In a vacuum interrupter, this conductor, 3.3 kg at most, takes 2,000 A from a flexible lead to the moving contact, sliding 22 mm and pressing with 3,100 N; 6,000 are needed a year. From its seat on the contact's cup, with a 28 mm socket 11 mm deep, it carries a 1 mm hood of 49.1 mm bore at 20 mm and a vacuum bellows' 49 mm cuff at 21 to 25 mm, then runs in a plastic sleeve of 40.2 mm bore, at 104 to 178 mm when closed, whose two keys, 11.9 × 60 mm and 33.4 mm apart, take twist and whose lower end stops it after 25 mm. The top, at 247 mm, takes an M16 rod, 30 mm deep, tightened to 60 N·m against 27 mm flats 8 mm high, and the lead's clamp on a 33 mm seat 41 mm long, flats included.

Below the flats, the clamp seat round the M16 thread is the tightest section: 654 mm², or 3.1 A/mm². That calls for copper, oxygen-free because the foot stands in vacuum. The stem is turned from bar; keyways and flats are milled.

The 53 mm foot gives the hood a shoulder, and a 48.9 mm neck centres hood and cuff. Kept at 53 mm up to the clamp seat, the stem would weigh 4.4 kg. Stepped down to 45, 40, 37 and 33 mm, it weighs 2.85 kg.

The 45 mm part ends 78.9 mm up, where its shoulder meets the sleeve after 25 mm. Above it, a 40 mm journal runs with 0.2 mm of play.

Two keyways, 12 mm wide, have floors 33.2 mm apart. They just miss the 33 mm seat, and the sleeve slides on from the top. If the keys had to take 60 N·m, their 2.4 × 60 mm flanks would see 12 MPa.

CAD program (FreeCAD, mm):

```python
"""Moving stem."""

import FreeCAD as App
import Part
from FreeCAD import Vector

BRAZE_GAP = 0.1  # room for the filler
EDGE = 0.5
TUBE_L = 150
CAP_H = 13
CAP_FLOOR_Z = 6
COLLAR_H = 34
FLANGE_H = 17.5
SHOULDER_L = 31
FIXED_L = 150.5
MOVING_D, MOVING_L = 37, 247
SEAT_D, SEAT_L = 33, 41  # takes the clamp of the flexible lead
FLATS_AF, FLATS_H = 27, 8  # ISO 272 spanner
ROD_D = 16  # ISO 261 M16, for the drive rod
ROD_PITCH, ROD_THREAD_L, ROD_HOLE_L = 2, 30, 36
KEYWAY_W, KEYWAY_AF = 12, 33.2
FOOT_D, FOOT_L, STOP_D = 53, 20, 45
JOURNAL_D, JOURNAL_L = 40, 174  # gives the keyways deep flanks, and ends inside the plastic sleeve when closed
TRAVEL = 25
SOCKET_D, SOCKET_L = 28, 11  # in the contact's cup
SPIGOT_D, SPIGOT_L = SOCKET_D - BRAZE_GAP, SOCKET_L - BRAZE_GAP  # its end is brazed too, to the steel support of the contact's plate
CUP_H = 30
PLATE_T = 6
BELLOWS_BORE = 49
NECK_L = 5
NECK_D = BELLOWS_BORE - BRAZE_GAP
SHIELD_T = 1
COIN_H = 0.3
CENTRE_T = 1
SLEEVE_L = 60
PAD_Z, CUP_Z = FLANGE_H + SHOULDER_L, FLANGE_H + FIXED_L
LOWER_RIM_Z = PAD_Z + CAP_H
LOWER_TUBE_Z = LOWER_RIM_Z + SHIELD_T - COIN_H
CENTRE_Z = LOWER_TUBE_Z + TUBE_L
UPPER_TUBE_Z = CENTRE_Z + CENTRE_T
UPPER_RIM_Z = UPPER_TUBE_Z + TUBE_L + SHIELD_T - COIN_H
COLLAR_Z = UPPER_RIM_Z + CAP_FLOOR_Z
GUIDE_Z = COLLAR_Z + COLLAR_H
CONTACT_Z = CUP_Z + CUP_H + PLATE_T
MOVING_Z = CONTACT_Z + PLATE_T + CUP_H
NECK_TOP = FOOT_L + SHIELD_T + NECK_L
STOP_L = GUIDE_Z - SLEEVE_L - TRAVEL - MOVING_Z

# diameter and height of each corner, up the outside and down the rod's hole
corners = [
    (0, -SPIGOT_L),
    (SPIGOT_D - 2 * EDGE, -SPIGOT_L),
    (SPIGOT_D, -SPIGOT_L + EDGE),
    (SPIGOT_D, 0),
    (FOOT_D, 0),
    (FOOT_D, FOOT_L),
    (NECK_D, FOOT_L),
    (NECK_D, NECK_TOP - EDGE),
    (NECK_D - 2 * EDGE, NECK_TOP),
    (STOP_D, NECK_TOP),
    (STOP_D, STOP_L),
    (JOURNAL_D, STOP_L),
    (JOURNAL_D, JOURNAL_L - EDGE),
    (JOURNAL_D - 2 * EDGE, JOURNAL_L),
    (MOVING_D, JOURNAL_L),
    (MOVING_D, MOVING_L - SEAT_L - EDGE),
    (MOVING_D - 2 * EDGE, MOVING_L - SEAT_L),
    (SEAT_D, MOVING_L - SEAT_L),
    (SEAT_D, MOVING_L - EDGE),
    (SEAT_D - 2 * EDGE, MOVING_L),
    (ROD_D + 2 * EDGE, MOVING_L),
    (ROD_D, MOVING_L - EDGE),
    (ROD_D, MOVING_L - ROD_THREAD_L),
    (ROD_D - ROD_PITCH, MOVING_L - ROD_THREAD_L),
    (ROD_D - ROD_PITCH, MOVING_L - ROD_HOLE_L),
    (0, MOVING_L - ROD_HOLE_L),
]
points = [Vector(d / 2, 0, z) for d, z in corners]
profile = Part.Face(Part.makePolygon(points + points[:1]))
stem = profile.revolve(Vector(0, 0, 0), Vector(0, 0, 1), 360)

# spanner flats
flat = Part.makeBox(SEAT_D, SEAT_D, FLATS_H, Vector(FLATS_AF / 2, -SEAT_D / 2, MOVING_L - FLATS_H))

# keyways
x, y = KEYWAY_W / 2, KEYWAY_AF / 2
end = Part.Arc(Vector(-x, y, STOP_L), Vector(0, y, STOP_L - x), Vector(x, y, STOP_L)).toShape()
sides = Part.makePolygon([
    Vector(x, y, STOP_L),
    Vector(x, y, MOVING_L),
    Vector(-x, y, MOVING_L),
    Vector(-x, y, STOP_L),
])
keyway = Part.Face(Part.Wire([end] + sides.Edges)).extrude(Vector(0, JOURNAL_D, 0))

for cutter in (flat, keyway):
    stem = stem.cut(cutter)
    stem = stem.cut(cutter.rotated(Vector(0, 0, 0), Vector(0, 0, 1), 180))

result = stem.removeSplitter()
Part.show(result)
```
